This part stands beside one card bay of an air shroud. It carries the top of a card holder's pin, latches the holder back against its spring, and lets it go when a finger presses (15 N at most). It also ends the swing at 90°.

Datum: the pin's axis and the floor's top; x toward the card, y along the latched holder. The pin is 3 × 30 mm and starts 5 mm up; it may be 0.5 mm longer. The holder's knuckles have a 2.6 mm radius and reach 30.5 mm up. Its latched nose lies at x = −2.6 to 0, ends at y = 16.9, and has an underside that rises from 37.1 mm up at y = 14 to 38.1 mm at the tip. Swung out, the holder's back lies at y = −3.8 over its whole height. One spring leg needs a wall near x = −3 and pushes with up to 58 N·mm.

A stop under the finger's place is 36 mm high and the cover is at 40.5 mm. Free room runs from x = −20 to 4, but from y = −6 on, floor ribs 12.5 mm high leave it only from x = −12.4 at their level; the card is lowered in beside it and can be eased past the last 0.5 mm. The plastic floor can carry any fixing features. V-0, 50,000 a year.

Latch, pin socket and stop go into one PC-ABS moulding, pulled upward.

The latch is a U-shaped arm, 2.8 mm thick, with its underside 37.5 mm up. That gives 1.5 mm of travel before the floor's stop. The hook laps the nose by about 1 mm, so a full press frees it. The fold gives the arm length to bend while the hook stays beside the nose. I estimate 4.5 to 6 N, to be tested.

The socket's blind end is 36 mm up, which leaves a nominal pin 1 mm of play and keeps it in. A 2.2 mm spine with its face near x = −3 takes the spring leg.

The wall behind the swung-out holder leans back 5° toward the floor, so alone it would touch only the holder's top. An upright 1.8 mm rib on it stops both knuckles.

Behind that wall, out of the holder's sweep, a 2 mm foot has two 3.2 mm holes. Two 3 mm posts on the floor pass through and are heat-staked.

The part in CadQuery (millimetres):

```python
"""Single lock: the arm on a spine and a leaning wall, whose rib stops the holder, with a foot that is staked to the floor.
x and y start at the pin's axis; z starts at the system board, 37.5 below the floor's top."""

from math import radians, tan
import cadquery as cq

WALL, RIB, PLAY = 2, 1.2, 0.25
DRAFT = 0.5
FAR = 270  # beyond the product on every side
TOP = 80  # over the system board, on which the shroud stands
FLOOR = 37.5
ROOF = TOP - WALL
MIDDLE = (FLOOR + ROOF) / 2
GROOVE = 2.2
OUTER_GROOVE = 16
COMB = OUTER_GROOVE + GROOVE / 2 + RIB  # half the height of the card holder's back
PIN_L = 30
PIN_Z = 42.5
PIN_HOLE = 3.2
PIN_PLAY = 1
KNUCKLE_R = 2.6
KNUCKLE_Z = (7.2, 10.5)
SEAT_CORE = 2
WEB_X = (2.5, 3.8)
LOCK_TOP, LOCK_T, ARM_T = ROOF - 0.2, 1.5, 2.8
LOCK_UNDER, NOSE_Z, SEAT_Z = LOCK_TOP - LOCK_T, MIDDLE + COMB - RIB, KNUCKLE_Z[1] + PLAY
LOCK_X, LOCK_L, LOCK_R, LOCK_SLOT, LOCK_SLOT_END = (-12.5, 2), 36, 2.5, (-6.6, -3.2), 31.5
ARM_END, BUTTON_Y, BUTTON_RING = 17.6, 20.5, (4, 2.6)
HOOK_X, HOOK_Y, HOOK_Z, HOOK_LAP, HOOK_LEAD = (0.2, 3.2), 15.6, NOSE_Z - 1.5, 1.3, 0.1  # it catches the holder's nose
SPINE_X, SPINE_T, SPINE_END = -4, 2.2, 10
BLOCK_END, BLOCK_R, STOP_X, STOP_Y, STOP_T, STOP_LEAN = 8, 5, WEB_X[1], -WEB_X[1], 2, 5
STOP_RUN = (LOCK_UNDER - FLOOR) * tan(radians(STOP_LEAN))
STOP_RIB_X, STOP_RIB_T = 2.5, 1.8
FOOT_X, FOOT_Y, POSTS = (-12, STOP_X - 0.2), -25.5, [(-4.7, -20.3), (-4.7, -13.1)]
POST_HOLE = 3.2
POST_SLOT = 8.5


def prism(x0, x1, y0, y1, root, tip, angle=0):
    """A block extruded from root to tip, narrowing toward the tip by the draft angle."""
    return (
        cq.Workplane("XY", origin=((x0 + x1) / 2, (y0 + y1) / 2, root))
        .rect(x1 - x0, y1 - y0)
        .extrude(tip - root, taper=angle)
    )


def wall(x, y0, y1, root, tip, thick):
    """A drafted wall that runs with the air."""
    return prism(x - thick / 2, x + thick / 2, y0, y1, root, tip, DRAFT)


def pin_hole(mouth, end, cored_to, funnel):
    """A seat for the pivot pin, with a funnel at its mouth; a thinner core runs on beyond the pin's end."""
    hole = cq.Workplane("XY", origin=(0, 0, mouth)).circle(PIN_HOLE / 2).extrude(end - mouth, taper=DRAFT)
    core = cq.Workplane("XY", origin=(0, 0, end)).circle(SEAT_CORE / 2).extrude(cored_to - end, taper=DRAFT)
    cone = cq.Workplane("XY", origin=(0, 0, mouth)).circle(PIN_HOLE / 2 + funnel).extrude(funnel, taper=45)
    return hole.union(core).union(cone)


def lock_arm():
    """The U-shaped spring arm with its hook, and the upper seat of the pivot pin."""
    slot_r = (LOCK_SLOT[1] - LOCK_SLOT[0]) / 2
    arm = (
        cq.Workplane("XY", origin=(0, 0, LOCK_TOP))
        .moveTo(LOCK_X[0], BLOCK_END)
        .lineTo(LOCK_SLOT[0], BLOCK_END)
        .lineTo(LOCK_SLOT[0], LOCK_SLOT_END - slot_r)
        .threePointArc((sum(LOCK_SLOT) / 2, LOCK_SLOT_END), (LOCK_SLOT[1], LOCK_SLOT_END - slot_r))
        .lineTo(LOCK_SLOT[1], ARM_END)
        .lineTo(LOCK_X[1], ARM_END)
        .lineTo(LOCK_X[1], LOCK_L)
        .lineTo(LOCK_X[0], LOCK_L)
        .close()
        .extrude(-ARM_T)
        .edges("|Z and >Y")
        .fillet(LOCK_R)
    )
    # the shallow ring that marks a place for a finger
    ring = (
        cq.Workplane("XY", origin=((LOCK_SLOT[1] + LOCK_X[1]) / 2, BUTTON_Y, LOCK_TOP))
        .circle(BUTTON_RING[0] / 2)
        .circle(BUTTON_RING[1] / 2)
        .extrude(-0.2)
    )
    (face, toe), crest = HOOK_X, NOSE_Z + HOOK_LAP
    hook = (
        cq.Workplane("XZ", origin=(0, ARM_END, 0))
        .polyline([(face, HOOK_Z), (toe, HOOK_Z), (toe, NOSE_Z - HOOK_LEAD), (face + 0.5, crest), (face, crest)])
        .close()
        .extrude(ARM_END - HOOK_Y)
    )
    seat = (
        cq.Workplane("XY", origin=(0, 0, LOCK_UNDER))
        .moveTo(SPINE_X, -KNUCKLE_R)
        .lineTo(0, -KNUCKLE_R)
        .threePointArc((KNUCKLE_R, 0), (0, KNUCKLE_R))
        .lineTo(SPINE_X, KNUCKLE_R)
        .close()
        .extrude(MIDDLE + SEAT_Z - LOCK_UNDER, taper=DRAFT)
        .cut(pin_hole(MIDDLE + SEAT_Z, PIN_Z + PIN_L + PIN_PLAY, LOCK_UNDER, PLAY))
    )
    return (
        arm.cut(ring)
        .union(prism(LOCK_SLOT[1], LOCK_X[1], ARM_END, ARM_END + LOCK_T, HOOK_Z, LOCK_UNDER))
        .union(hook)
        .union(seat)
    )


# the spine and the rib end inside the leaning wall
behind = (
    cq.Workplane("YZ")
    .polyline([(-FAR, FLOOR), (STOP_Y - 1 - STOP_RUN, FLOOR), (STOP_Y - 1, LOCK_UNDER), (-FAR, LOCK_UNDER)])
    .close()
    .extrude(FAR, both=True)
)
spine = wall(SPINE_X, FOOT_Y, SPINE_END, LOCK_UNDER, FLOOR, SPINE_T).cut(behind)
stop_rib = wall(STOP_RIB_X, FOOT_Y, STOP_Y, LOCK_UNDER, FLOOR, STOP_RIB_T).cut(behind)

block = (
    prism(LOCK_X[0], KNUCKLE_R, STOP_Y - STOP_T, BLOCK_END, LOCK_UNDER, LOCK_TOP)
    .edges("|Z and >X and >Y")
    .fillet(BLOCK_R)
)
root = prism(LOCK_X[0], SPINE_X, 0, BLOCK_END, LOCK_TOP - ARM_T, LOCK_UNDER)  # the arm's root

leaning = (
    cq.Workplane("YZ")
    .polyline([(STOP_Y - STOP_T - STOP_RUN, FLOOR), (STOP_Y - STOP_RUN, FLOOR), (STOP_Y, LOCK_UNDER), (STOP_Y - STOP_T, LOCK_UNDER)])
    .close()
    .extrude(FAR, both=True)
    .intersect(prism(LOCK_X[0] - 0.5, STOP_X, FOOT_Y, 0, FLOOR, LOCK_UNDER, DRAFT))
)

posts = cq.Workplane("XY", origin=(0, 0, FLOOR)).pushPoints(POSTS)
foot = (
    prism(*FOOT_X, FOOT_Y, STOP_Y - STOP_RUN - 0.5, FLOOR, FLOOR + WALL)
    .cut(posts.circle(POST_HOLE / 2).extrude(WALL))
    .cut(posts.slot2D(POST_SLOT, RIB).extrude(WALL))
)

result = (
    spine.union(block)
    .union(stop_rib)
    .union(lock_arm())
    .union(root)
    .union(leaning)
    .union(foot)
)
```
